Inside a robot's forearm, one straight member carries the forces on the hand up to the elbow. Distances run down from the elbow axis: the elbow's fork offers a round socket of 16.1 mm bore from 37 to 65 mm, two plastic shells grip the member with ribs at 180 and 222 mm, and the hand, a rubber ball, is centred at 220 and closed at 232. The worst load is the elbow drive's peak of 36 N m pushing the hand against something solid, indoors and dry, and 400 are needed a year.

A peak of 36 N m at 220 mm is 164 N on the hand. The member is weakest where it leaves the socket, 155 mm above the hand's centre, and sees 25 N m there.

The socket sets the outside at 16 mm. A drawn 6061-T6 tube with a 2 mm wall has a section modulus of 275 mm³, so the stress is 25,400 / 275 = 92 MPa. The alloy yields at about 275, and the factor of three is for falls.

The tube is sawn to 190 mm and tumbled, with no other work. It fills the socket's full 28 mm, where it is bonded, and ends at 227 mm, past the lower rib and 5 mm short of the hand's closed end. It weighs about 45 g.

The part in build123d (millimetres):

```python
"""Forearm spine."""

import math
from build123d import *

SPINE_D = 16
SPINE_WALL = 2
SPINE_Z = (-227, -37)


def outline(*corners):
    """A sketch through corners (u, v) or (u, v, radius)."""
    points, radii = [Vector(c[0], c[1]) for c in corners], [c[2] if len(c) > 2 else 0 for c in corners]
    turns = []
    for i, (p, r) in enumerate(zip(points, radii)):
        a, b = (points[i - 1] - p).normalized(), (points[(i + 1) % len(points)] - p).normalized()
        half = math.radians(a.get_angle(b)) / 2
        back = r / math.tan(half)
        turns.append((p + a * back, p + (a + b).normalized() * (r / math.sin(half) - r) if r else None, p + b * back))
    return joined(turns)


def joined(turns):
    with BuildSketch() as sketch:
        with BuildLine():
            for (start, middle, end), following in zip(turns, turns[1:] + turns[:1]):
                if middle is not None:
                    ThreePointArc(start, middle, end)
                if (following[0] - end).length > 1e-6:
                    Line(end, following[0])
        make_face()
    return sketch.sketch


def turned(profile, mode=Mode.ADD):
    """Revolves corners (r, z) about Z."""
    revolve(Plane.XZ * outline(*profile), Axis.Z, mode=mode)


def tube(bore, od, z0, z1):
    with BuildPart() as part:
        turned([(bore / 2, z0), (od / 2, z0), (od / 2, z1), (bore / 2, z1)])
    return part.part


result = tube(SPINE_D - 2 * SPINE_WALL, SPINE_D, *SPINE_Z)
```
